It carries a robot's electronics and closes the base from below. Datum: middle of the base's front edge; x right, y rearward, in mm.

- Base rim: 570 × 557, 10 above the bench. It is open in front from x −228 to −45 and from −19 to 228, and at the rear from −235 to −15. M4 threads at (±277; 54, 214, 354), (160, 548), (−32, 9).
- Rubber feet, 26 across: (±262; 15, 542).
- Boards, with M3 holes 5 from their edges: 200 × 120 at (−128, 78), also held midway along; four of 60 × 130 at x 22, 84, 146, 208, y 83; 130 × 90 at (−85, 449). They stand 6.8 clear.
- Supply, 0.76 kg, at (−185, 252): M4 threads below, ±25 by ±75.
- Filter at (−215, 434): M4 threads, ±30.
- Resistor at (−60, 214): M3 at (−10.7, −19.8) and (10.7, 19.8) from its middle.
- Earth point: (−245, 489).
- The four like boards run warm; a fan at the rear draws air.
- 400 a year.

Everything here lies on one plane, so a flat blank will do, hung under the rim by eight screws. It weighs 2.9 kg, and about 5 kg with all that it carries. If its two sides alone held it, 554 mm apart, it would sag 5 × 49 × 554³ / (384 × 210,000 × 80) = 6.5 mm in the middle. The front and rear screws lessen that, and 7.1 mm is free even under the resistor's screw heads. I laser-cut it from 1.2 mm galvanised sheet, 568 by 557 mm. The zinc protects it without paint, and the bare metal makes a good earth contact.

The corners are cut away round the feet with 2 mm to spare. Eight clearance holes take the screws into the rim. The boards stand on 26 standoffs pressed into 4.2 mm holes, so nothing needs a nut underneath, where only 8.8 mm is left above the bench. Supply and filter have threads in their undersides and are screwed on from below with low heads. The earth stud has its own 4 mm hole.

Under the warm boards lie 21 slots of 50 by 5 mm, about 51 cm² in all. The fan pulls air in there and across the other boards and the supply on its way to the rear.

The model, in CadQuery:

```python
"""Tray. The origin is on its underside, 254 mm behind the middle of the base's front edge."""

import math
import cadquery as cq

CLEAR = {3: 3.4, 4: 4.5, 5: 5.5, 6: 6.6, 8: 9}
CLINCH_HOLE = 4.2
SHEET = 1.2


def both(half, middle=0):
    return middle - half, middle + half


def grid(across, along):
    return [(a, b) for a in across for b in along]


def square(side, a=0, b=0, other=None):
    return grid((a - side / 2, a + side / 2), (b - (other or side) / 2, b + (other or side) / 2))


def moved(spots, a, b):
    return [(p + a, q + b) for p, q in spots]


FRAME_HALF = 287
FRAME_FRONT = -254
FRAME_BACK = 303
FEET = grid((-262, 262), (-239, 288))
FRONT_TRAY_SPOT = (-32, -245)
TRAY_SPOTS = grid((-277, 277), (-200, -40, 100)) + [(160, 294), FRONT_TRAY_SPOT]
BOARD_EDGE = 5
MAIN_BOARD, MAIN_AT = (200, 120), (-128, -176)
DRIVER_BOARD, DRIVERS_AT = (60, 130), grid(range(22, 209, 62), (-171,))
IO_BOARD, IO_AT = (130, 90), (-85, 195)
SUPPLY_AT = (-185, -2)
SUPPLY_SPOTS = square(50, other=150)
FILTER_AT, FILTER_SPOTS = (-215, 180), grid((-30, 30), (0,))
RESISTOR_AT = (-60, -40)
RESISTOR_SPOTS = [(-10.7, -19.8), (10.7, 19.8)]
EARTH_AT = (-245, 235)
TRAY_VENTS = grid(range(-5, 236, 12), (-171,))  # under the drivers; the fan draws this air across the boards and the supply


def board_holes(size):
    """In the corners, and midway along a long board."""
    return grid(both(size[0] / 2 - BOARD_EDGE) + (0,) * (size[0] > 150), both(size[1] / 2 - BOARD_EDGE))


TRAY_BOARD_SPOTS = [spot for size, at in [(MAIN_BOARD, MAIN_AT), (IO_BOARD, IO_AT), *((DRIVER_BOARD, at) for at in DRIVERS_AT)]
                    for spot in moved(board_holes(size), *at)]

tray = (
    cq.Workplane("XY")
    .moveTo(0, (FRAME_FRONT + FRAME_BACK) / 2)
    .rect(2 * (FRAME_HALF - 3), FRAME_BACK - FRAME_FRONT)
    .extrude(SHEET)
    .faces(">Z")
    .workplane()
    .pushPoints([(x + math.copysign(10, x), y + math.copysign(10, y)) for x, y in FEET])
    .rect(40, 40)
    .offset2D(5)
    .cutThruAll()
    .pushPoints(TRAY_VENTS)
    .slot2D(50, 5, 90)
    .cutThruAll()
    .pushPoints(TRAY_SPOTS + moved(SUPPLY_SPOTS, *SUPPLY_AT) + moved(FILTER_SPOTS, *FILTER_AT))
    .hole(CLEAR[4])
    .pushPoints(TRAY_BOARD_SPOTS)
    .hole(CLINCH_HOLE)
    .pushPoints([EARTH_AT])
    .hole(4)
    .pushPoints(moved(RESISTOR_SPOTS, *RESISTOR_AT))
    .hole(CLEAR[3])
)

result = tray
```
